The tower of a delivery robot needs its front cover. It carries the screen, stop button, loudspeakers and fans. Datum: middle of the lower edge, at the joint with the rear cover; millimetres.

- Rear cover's edge: 460 wide, 959 high, top corners R62, top crowned by 10.
- Front panel: seats on a flat 179 ahead, with M4 screws from inside at 135 to each side, 82, 372 and 662 up.
- Screen: body 260 × 144, glass 290 × 173 outside; centre 116 ahead, 861 up, leaning back 35 degrees.
- Stop button: 22.3 hole on the same slope, 182 to the right seen from the front, 894 up.
- Each side, 102 ahead: loudspeaker (cone 71) 654 up, fan (opening 54) 399 up, air intake 141 up. Fingers must stay out.
- Lamp leads, 4 thick: each side, 25 ahead, 13 up.
- Wiped daily. 200 a year, and €60,000 tools all eight covers.

A shell 959 high would need a very large injection tool, which the budget for eight covers can't bear. I form it from ABS over a one-sided tool, with 3 mm walls, and rout the openings.

Panel and screen face forward, so the sheet is drawn that way. Sides and top lean in 3 degrees toward the front to release. The front stands upright at 179 for the panel, then bends back 35 degrees for the screen through an R60 brow. The upright front edges are R32, so the sheet doesn't thin sharply there.

The screen's opening is 264 × 148: 2 mm of play round the body, and the glass covers the cut edge. Sound and air pass through 4 mm holes at a pitch of 8, too small for fingers. The fields are 68 wide at the loudspeakers and 52 at the fans, inside cone and opening. Behind the panel is a 220 × 540 doorway.

CAD program (build123d, mm):

```python
"""Front shell, drawn where it stands on the robot: z is up from the floor, the front faces -y, and the brief's datum is at (0, -162, 281)."""

import functools
import math
from build123d import *

WALL, DRAFT, SEAM = 3, 3, 1  # wall and draft
SEAM_Y = -162  # where the front covers meet the rear ones
LEAN = math.tan(math.radians(DRAFT))
DECK_Z = 280
LEAD_HOLE = 6
RISER_R = 5
TOWER_W, TOWER_TOP, TOWER_FOOT = 460, 1240, DECK_Z + SEAM
TOWER_FRONT = -341
TOWER_CORNER = 62
TOWER_EDGE = 32
TOWER_CROWN = 10
BROW_Z, BROW_R, SCREEN_TILT = 1052, 60, 35
SCREEN_UP = 110
MONITOR_W = 260
MONITOR_H = 144
SCREEN_PLAY = 2
STOP_X = 182
STOP_UP = 150
STOP_HOLE = 22.3
VENT_Y, SPEAKER_Z, FAN_Z, INTAKE_Z, VENT_D, VENT_PITCH = -264, 935, 680, 422, 4, 8
LAMP_Y = -187
LAMP_Z = 294
PANEL_Z0 = 321
PANEL_Z1 = 985
PANEL_Z = (PANEL_Z0 + PANEL_Z1) / 2
DOORWAY_W, DOORWAY_H, OPENING_R = 220, 540, 20
DOOR_BOSS_X = 135
DOOR_BOSS_PITCH = 290
CLEAR = {3: 3.4, 4: 4.5, 5: 5.5, 6: 6.6, 8: 9}
X, Y, Z = Vector(1, 0, 0), Vector(0, 1, 0), Vector(0, 0, 1)
DOWN = (Align.CENTER, Align.CENTER, Align.MAX)
SIDES = (1, -1)  # the robot's left, then its right


def at(point, way=Z, across=None):
    """A place whose z points along way."""
    return Plane(point, x_dir=across, z_dir=way).location


def raised(places, height):
    return [p * Pos(0, 0, height) for p in places]


def tower_side(side, y, z, inset=0):
    """On the tower's side, z outward and x along the wall."""
    return at((side * (TOWER_W / 2 + (y - SEAM_Y) * LEAN - inset), y, z), (side, -LEAN, 0), (LEAN, side, 0))


HEAD = Pos(0, TOWER_FRONT, BROW_Z) * Rot(90 - SCREEN_TILT, 0, 0)  # y up the slope, z outward
SCREEN, STOP = HEAD * Pos(0, SCREEN_UP, 0), HEAD * Pos(STOP_X, STOP_UP, 0)
LAMPS = [tower_side(s, LAMP_Y, LAMP_Z) for s in SIDES]
DOOR_BOSSES = [at((s * DOOR_BOSS_X, TOWER_FRONT, PANEL_Z + k * DOOR_BOSS_PITCH), -Y) for k in (-1, 0, 1) for s in SIDES]


def holes(places, d, depth, above=0):
    """Holes down from each place."""
    with Locations(*raised(places, above)):
        Cylinder(d / 2, depth + above, align=DOWN, mode=Mode.SUBTRACT)


PAST = 10


def tower_section(y, inset, bottom):
    half, crown_r = TOWER_W / 2 - inset, (TOWER_W ** 2 / 4 + TOWER_CROWN ** 2) / (2 * TOWER_CROWN)
    eaves = TOWER_TOP - crown_r + math.sqrt((crown_r - inset) ** 2 - half ** 2)
    with BuildSketch(Plane.XZ.offset(-y)) as section:
        with BuildLine():
            Polyline((-half, eaves), (-half, bottom), (half, bottom), (half, eaves))
            ThreePointArc((half, eaves), (0, TOWER_TOP - inset), (-half, eaves))
        make_face()
        fillet(section.vertices().group_by(Axis.Y)[-1], TOWER_CORNER - inset)
    return section.sketch.face()


@functools.cache
def tower_front_skin(inset=0, past=0):
    tilt = math.radians(SCREEN_TILT)
    front, brow, rise = TOWER_FRONT + inset, BROW_Z - inset * math.tan(tilt / 2), TOWER_TOP - BROW_Z + BROW_R
    with BuildPart() as skin:
        extrude(tower_section(SEAM_Y + past, inset, TOWER_FOOT - 2 * past), SEAM_Y + past - TOWER_FRONT + WALL)
        draft(skin.faces().filter_by(Plane.XZ, reverse=True).sort_by(Axis.Z)[1:], Plane.XZ.offset(-SEAM_Y), DRAFT)
        with BuildSketch(Plane.YZ) as side:
            Polygon((front, 0), (0, 0), (0, brow + rise), (front + rise * math.tan(tilt), brow + rise), (front, brow), align=None)
            fillet(side.vertices().sort_by_distance((front, brow))[0], BROW_R - inset)
        extrude(amount=TOWER_W, both=True, mode=Mode.INTERSECT)
        fillet(skin.edges().filter_by(Axis.Z).group_by(Axis.Y)[0], TOWER_EDGE - inset)
    return skin.part


def vent_field(rings):
    return [Pos(0, 0, 0), *(Rot(0, 0, 60 * k / ring) * Pos(ring * VENT_PITCH, 0, 0) for ring in range(1, rings + 1) for k in range(6 * ring))]


GASKET_OPENING = (MONITOR_W + 2 * SCREEN_PLAY, MONITOR_H + 2 * SCREEN_PLAY, RISER_R)
VENT_RINGS = {SPEAKER_Z: 4, FAN_Z: 3, INTAKE_Z: 3}
VENTS = [tower_side(s, VENT_Y, z) * p for s in SIDES for z, rings in VENT_RINGS.items() for p in vent_field(rings)]

with BuildPart() as shell:
    add(tower_front_skin())
    add(tower_front_skin(WALL, PAST), mode=Mode.SUBTRACT)
    with BuildSketch(Plane(at((0, TOWER_FRONT, PANEL_Z), -Y, X))):
        RectangleRounded(DOORWAY_W, DOORWAY_H, OPENING_R)
    with BuildSketch(Plane(SCREEN)):
        RectangleRounded(*GASKET_OPENING)
    extrude(amount=2 * WALL, both=True, mode=Mode.SUBTRACT)
    holes([STOP], STOP_HOLE, 2 * WALL, WALL)
    holes(DOOR_BOSSES, CLEAR[4], 2 * WALL, WALL)
    holes(LAMPS, LEAD_HOLE, 2 * WALL, WALL)
    holes(VENTS, VENT_D, 2 * WALL, WALL)

result = shell.part
```
